- Port half of the lift-off back cover of a flooded underwater vehicle; the starboard half meets it at y = 0. x runs from the nose (aft is negative), z from the wing plane.
- Outer form: the round hull, up to 0.96 m across, back to x −2,560. Lower edge at z 64; from x −612 to −124 at z −13, above a folded arm; ahead of that at z 55 to 106, clear of the nose gear.
- Aluminium frame with M6 threads at z 88, in pairs 30 mm apart round x −885, −1,198, −1,520, −1,728, −1,955 and −2,330; single ones at x −382 and −412, z 8. They rise outward, the pairs at 12.5° and the single ones at 5°.
- Passing through: 254 mm tunnel mouths at x −450 and −2,290, a lifting eye 89 mm wide at x −1,570, a 24 mm mast at x −1,830, y 280, and a 25 mm fin shaft at x −2,530, which rises outward at 51° from y 0, z 10.
- A 13 mm rope lies along the back from nose to eye. Its splice, back to about x −600, is 26 mm thick.
- 25 K warmer or colder than at assembly. Hands need a grip.
- Five a year.

At five a year a large curved skin has to come off a cheap tool, so I form ASA sheet and rout and drill it. The sheet gains about a fifth in area on the tool, so 12 mm sheet would come out near 10 mm and leave only 3.5 mm under the rope. It also thins most where the tool is deepest, so it starts at 18 mm, which comes out at 15 mm on average. The hollow tool sets the outer face, and the inside is routed to 12 mm. ASA is nearly neutral in water, so the thick wall costs little buoyancy. The two halves are glued on the centre plane.

ASA and aluminium part by 1.7 mm a metre over 25 K. The four screws nearest the middle are countersunk and anchor the skin. The other ten stand in 11 mm holes, with 2.5 mm of room each way, and the furthest is about 1 m from the anchor. An M6 head would pass through such a hole, so each has a 19 mm washer with rubber under it.

The fin shaft's hole is 32 mm, which gives 3.5 mm of room. It lies 1.14 m from the anchor, where the skin moves 1.9 mm, so 1.6 mm is left. A 29 mm hole would give 2 mm of room and leave under 0.1 mm, which is less than the error of a routed hole, so the turning shaft would rub. Between the hole and the cover's aft edge there is still 14 mm of skin.

The rope lies in a groove 6.5 mm deep, which leaves 5.5 mm of wall. The splice is wider than the groove, and rests on its edges. Two notches in the lower edge, 28 mm high, are handholds. The tunnel mouths have 2 mm of clearance all round and the eye 2.5 mm, so the cover lifts straight over them. The rope, the fin with its slanting shaft and the 150 mm antenna ball on the mast come off first.

CAD program (build123d, mm):

```python
"""Upper fairing port."""

import math
from bisect import bisect
from collections import namedtuple
from functools import cache
from build123d import *

HULL_PROFILE = [(14, 8), (15, 255), (275, 325), (795, 715), (1365, 480), (2115, 440), (2585, 385), (2845, 130), (2845, 8)]  # Bezier poles: station, radius
NOSE_Z, HULL_TILT = -34, 1  # the hull's axis rises toward the tail
WALL = 12
BOND = 0.16
LINER = WALL + 0.3  # where the frame meets the fairings
TAIL_X = -2560
SEAM_Z = 62
SEAM_GAP = 2
STEP_X = -612
TRIM_R = 11
UPPER_SEAM = [(20, 55), (-84, 55, 11), (-98, 74, 11), (-166, 106, 11), (-124, -13), (STEP_X, -13), (STEP_X, SEAM_Z + SEAM_GAP, 17)]
HANDHOLDS, HANDHOLD_TOP = [(-1232, -1334), (-1761, -1849)], 92
GROOVE_R, GROOVE_DEPTH = 10, 6.5
GROOVE_PLAN = [(-140, 196), (-235, 193), (-440, 183), (-600, 168), (-785, 130), (-980, 85), (-1200, 58), (-1400, 42), (-1545, 26)]
VENTS, VENT_D = [(-526, 256), (-825, -268), (-1322, -43), (-2260, -172), (-2353, -40)], 10  # x, z of the flooding vents
NOSE_VENT, SMALL_VENT_D = (-234, -30), 6
BLOCK_XS, BLOCK_SCREW_Z, PAIR = [-885, -1198, -1520, -1728, -1955, -2330], 88, 30  # seam screws stand in pairs
ANCHOR_X = -1390
ANCHOR_REACH = 215
SLIDE = 2.5
BOW_XS, BOW_SCREW_ZS = [-382, -412], (8, -72)
TUNNEL_XS = (-450, -2290)
LIP_R = 127
MODEM_X = -2165
MODEM_Y = -180
WELL_R = 76
POLE_X = -1830
POLE_Y = 280
POLE_D = 24
PLUG_X, PLUG_Z, PLUG_D = -768, 336, 46
PLATE = 20
RAIL_Z = 20
RAIL_TOP = RAIL_Z + PLATE
BULKHEAD_XS = [-775, -1120, -1570, -2020]
EYE_X = BULKHEAD_XS[2]
EYE_HOLE_R = 47
TUBE_D = 25
BLOCK_SLANT = 12.5
FIN_X = -2530
FIN_Z = 10
FIN_ANGLE = 51
THREADS = {3: (0.5, 2.5, 3.4), 4: (0.7, 3.3, 4.5), 5: (0.8, 4.2, 5.5), 6: (1, 5, 6.6), 8: (1.25, 6.8, 9), 10: (1.5, 8.5, 11), 12: (1.75, 10.2, 13.5), 16: (2, 14, 17.5), 24: (3, 21, 26)}
X, Y, Z = Vector(1, 0, 0), Vector(0, 1, 0), Vector(0, 0, 1)


def sin(a):
    return math.sin(math.radians(a))


def cos(a):
    return math.cos(math.radians(a))


def tan(a):
    return math.tan(math.radians(a))


def polar(r, a, z=0):
    return Vector(r * cos(a), r * sin(a), z)


def frame(at, z, x=None):
    return Plane(origin=at, x_dir=x, z_dir=z).location


def point(where, p):
    return (where * Pos(Vector(p))).position


def way(where, v):
    return point(where, v) - where.position


def solve(f, a, b):
    """Where f changes sign between a and b."""
    for _ in range(40):
        a, b = (a, (a + b) / 2) if (f(a) > 0) != (f((a + b) / 2) > 0) else ((a + b) / 2, b)
    return a


def steps(a, b, n):
    return [a + (b - a) * k / n for k in range(n + 1)]


HULL_AXIS = Pos(0, 0, NOSE_Z) * Rot(0, HULL_TILT, 0)


@cache
def meridian(inset):
    """Station and radius along the hull's profile, inset from the outside."""
    rows = []
    for t in steps(0, 1, 1600):
        poles = [complex(*p) for p in HULL_PROFILE]
        while len(poles) > 2:
            poles = [a + (b - a) * t for a, b in zip(poles, poles[1:])]
        a, b = poles
        p = a + (b - a) * t - 1j * inset * (b - a) / abs(b - a)
        rows.append((p.real, p.imag))
    return rows


def section(x, z, inset=0):
    """The hull's radius at x, z, its slope, and the height of z over the hull's axis."""
    station, over = -x * cos(HULL_TILT) + (z - NOSE_Z) * sin(HULL_TILT), x * sin(HULL_TILT) + (z - NOSE_Z) * cos(HULL_TILT)
    rows = meridian(inset)
    k = min(max(bisect(rows, (station,)), 1), len(rows) - 1)
    (s0, r0), (s1, r1) = rows[k - 1], rows[k]
    slope = (r1 - r0) / (s1 - s0)
    return max(r0 + slope * (station - s0), 0), slope, over


def breadth(x, z, inset=0):
    r, _, over = section(x, z, inset)
    return math.sqrt(max(r * r - over * over, 0))


def flank(x, z, side=1, inset=0):
    return Vector(x, side * breadth(x, z, inset), z)


def crown(x, y, up=1, inset=0):
    """The point of the hull's back (up = 1) or belly (-1) at x, y."""
    middle = NOSE_Z - x * tan(HULL_TILT)
    return Vector(x, y, solve(lambda z: breadth(x, z, inset) - abs(y), middle, middle + up * 600))


def normal(p, inset=0):
    r, slope, over = section(p.X, p.Z, inset)
    return way(HULL_AXIS, Vector(slope, p.Y / r, over / r).normalized())


def level_normal(p, inset=0):
    n = normal(p, inset)
    return Vector(n.X, n.Y, 0).normalized()


@cache
def hull(inset=0):
    edge = Edge.make_spline([Vector(-s, 0, -r) for s, r in meridian(inset)[::64]], parameters=steps(0, 1, 25)) if inset else Edge.make_bezier(*[(-s, 0, -r) for s, r in HULL_PROFILE])
    ends = [edge @ 1, Vector((edge @ 1).X, 0, 0), Vector((edge @ 0).X, 0, 0), edge @ 0]
    with BuildPart() as body:
        revolve(Face(Wire([edge, *map(Edge.make_line, ends, ends[1:])])), axis=Axis.X)
    return body.part.rotate(Axis.Y, HULL_TILT).translate((0, 0, NOSE_Z))


def outline(corners):
    """A face through corners (u, v), (u, v, radius) or (u, v, -chamfer)."""
    points, edges, ends = [Vector(*c[:2]) for c in corners], [], []
    for k, (c, p) in enumerate(zip(corners, points)):
        size = c[2] if len(c) > 2 else 0
        back, on = (points[k - 1] - p).normalized(), (points[(k + 1) % len(points)] - p).normalized()
        half = back.get_angle(on) / 2
        reach = size / tan(half) if size > 0 else -size
        a, b = p + back * reach, p + on * reach
        bend = [Edge.make_three_point_arc(a, p + (back + on).normalized() * size * (1 / sin(half) - 1), b)] if size > 0 else [Edge.make_line(a, b)] if size else []
        ends.append((a, b, bend))
    for (_, b, bend), (a, _, _) in zip(ends, ends[1:] + ends[:1]):
        edges += bend + ([Edge.make_line(b, a)] if (a - b).length > 1e-4 else [])
    face = Face(Wire(edges))
    return face if face.normal_at().Z > 0 else -face


def turned(corners):
    """The half section (radius, z) of a turned piece, ready to revolve about z."""
    return Plane.XZ * outline(corners)


Drill = namedtuple("Drill", "at along d depth tap tap_depth sink ream pitch", defaults=(0, 0, 0, 0, 0))


def sunk(at, along, m, depth):
    """A clearance hole whose countersink takes the head 0.6 below the point at."""
    return Drill(Vector(at) - Vector(along) * 1.4, Vector(along), THREADS[m][2], depth + 1.4, sink=2.24 * m + 4)


def plain(at, along, d, depth):
    return Drill(Vector(at), Vector(along), d, depth)


def moved(holes, where):
    return [h._replace(at=point(where, h.at), along=way(where, h.along)) for h in holes]


def drill(holes):
    """Cuts these holes, with their drill points and countersinks, into the piece that is being built."""
    bores, sinks = [], []
    for h in holes:
        r, mouth = (h.ream or h.d) / 2, frame(h.at - h.along, h.along)
        thread = [(h.tap / 2, 0), (h.tap / 2, h.tap_depth + 1), (r, h.tap_depth + 1)] if h.tap else [(r, 0)]
        bores.append(mouth * Solid.revolve(turned([(0, 0), *thread, (r, h.depth + 1), (0, h.depth + 1 + r / tan(59))]), 360, Axis.Z))
        sinks += [mouth * Solid.make_cone(h.sink / 2 + 1, 1, h.sink / 2).transform_geometry(Matrix())] if h.sink else []
    for tools in filter(None, (bores, sinks)):
        add(tools, mode=Mode.SUBTRACT, clean=False)


def column(x, y, r, z0=-900, z1=900):
    return Solid.make_cylinder(r, z1 - z0, Plane((x, y, z0)))


def block_seat(x, side):
    """A seam block's place on the rail: x outward, its slanted face against the upper fairing."""
    p = flank(x, BLOCK_SCREW_Z, side, LINER + 0.7)
    return frame((p.X, p.Y, RAIL_TOP), Z, level_normal(p, LINER))


def bow_seat(x, side):
    p = flank(x, -30, side, LINER)
    return frame((p.X, p.Y, 0), Z, level_normal(p, LINER))


def outside(p, out):
    """Where the line from p, going out, leaves the hull."""
    return p + out * solve(lambda t: breadth((q := p + out * t).X, q.Z) - abs(q.Y), -25, 30)


BLOCK_OUT = Vector(cos(BLOCK_SLANT), 0, sin(BLOCK_SLANT))
BLOCK_FACE = [Vector(0, y, BLOCK_SCREW_Z - RAIL_TOP) for y in (-PAIR / 2, PAIR / 2)]
BOW_FACE = [(Vector(-1.8, 0, BOW_SCREW_ZS[0]), Vector(cos(5), 0, sin(5))), (Vector(-2.8, 0, BOW_SCREW_ZS[1]), Vector(cos(7), 0, -sin(7)))]


@cache
def upper_screws(side):
    inner = [(point(block_seat(x, side), p), way(block_seat(x, side), BLOCK_OUT)) for x in BLOCK_XS for p in BLOCK_FACE]
    inner += [(point(bow_seat(x, side), BOW_FACE[0][0]), way(bow_seat(x, side), BOW_FACE[0][1])) for x in BOW_XS]
    return [(outside(p, n), n) for p, n in inner]


def fin_frame(side, up):
    """z along a fin's stock, from the hull's axis."""
    return frame((FIN_X, 0, FIN_Z), (0, side * cos(FIN_ANGLE), up * sin(FIN_ANGLE)), X)


PLUG = frame(flank(PLUG_X, PLUG_Z, -1), normal(flank(PLUG_X, PLUG_Z, -1)), Z.cross(normal(flank(PLUG_X, PLUG_Z, -1))) * -1)
PLUG_SCREWS = [polar(PLUG_D / 2 + 14, a) for a in (-22, 22)]


def through_skin(where, d, axis=Z, reach=70):
    """A hole along that axis of a frame, through the fairing."""
    out = way(where, axis)
    return plain(where.position + out * reach, -out, d, reach + 30)


def anchored(p):
    return abs(p.X - ANCHOR_X) < ANCHOR_REACH


def skin_holes(m, spots):
    return [sunk(p, -n, m, 14) if anchored(p) else plain(p + n * 2, -n, m + 2 * SLIDE, 18) for p, n in spots]


def vent(p, d=VENT_D):
    return through_skin(frame(p, normal(p)), d, reach=2)


def upper_holes(side):
    """The fin's shaft turns, so its hole has 1 mm of room beyond the skin's slide."""
    holes = skin_holes(6, upper_screws(side)) + [through_skin(fin_frame(side, 1) * Pos(0, 0, 265), TUBE_D + 2 * SLIDE + 2), vent(flank(*VENTS[0], side))]
    if side > 0:
        return holes + [through_skin(Pos(crown(POLE_X, POLE_Y)), POLE_D + 2)]
    return holes + [vent(crown(*NOSE_VENT), SMALL_VENT_D), through_skin(PLUG, PLUG_D + 1, reach=5), *moved([sunk(p - Z * 1.5, -Z, 4, 14) for p in PLUG_SCREWS], PLUG)]


def upper_wells(side):
    """x, y and radius of the upright openings."""
    return [(x, 0, LIP_R + 2) for x in TUNNEL_XS] + [(EYE_X, 0, EYE_HOLE_R)] + [(MODEM_X, MODEM_Y, WELL_R + 0.5)] * (side < 0)


def upper_seam():
    top = SEAM_Z + SEAM_GAP
    grips = [c for a, b in HANDHOLDS for c in ((a, top), (a - 8, HANDHOLD_TOP, TRIM_R), (b + 8, HANDHOLD_TOP, TRIM_R), (b, top))]
    return [*UPPER_SEAM, *grips, (TAIL_X, top)]


@cache
def groove_path(side):
    """Centre line of the groove that the lifting bridle lies in."""
    plan = Edge.make_spline([Vector(x, side * y) for x, y in GROOVE_PLAN])
    spots = [plan @ (t**1.6) for t in steps(0, 1, 24)]
    return Edge.make_spline([crown(p.X, p.Y, 1, GROOVE_DEPTH - GROOVE_R) for p in spots])


def groove(side):
    path, sections = groove_path(side), []
    for t in steps(0, 1, 40):
        p, ahead = path @ (t**1.5), path % (t**1.5)
        plane = Plane(origin=p, x_dir=Z.cross(ahead), z_dir=ahead)
        sections.append(plane * outline([(-GROOVE_R, 22), (-GROOVE_R, -GROOVE_R, GROOVE_R), (GROOVE_R, -GROOVE_R, GROOVE_R), (GROOVE_R, 22)]).outer_wire())
    return Solid.make_loft(sections)


def side_view(corners, side, gap):
    """That side of the centre plane, within an outline (x, z)."""
    return Solid.extrude(Pos(0, side * gap / 2, 0) * (Plane.XZ * outline(corners)), side * Y * 600)


side = 1

with BuildPart() as fairing:
    add(hull() & side_view([*upper_seam(), (TAIL_X, 600), (20, 600)], side, BOND))
    add(hull(WALL), mode=Mode.SUBTRACT)
    add([column(*well, z0=150) for well in upper_wells(side)], mode=Mode.SUBTRACT)
    add(groove(side), mode=Mode.SUBTRACT, clean=False)
    drill(upper_holes(side))

result = fairing.part
```
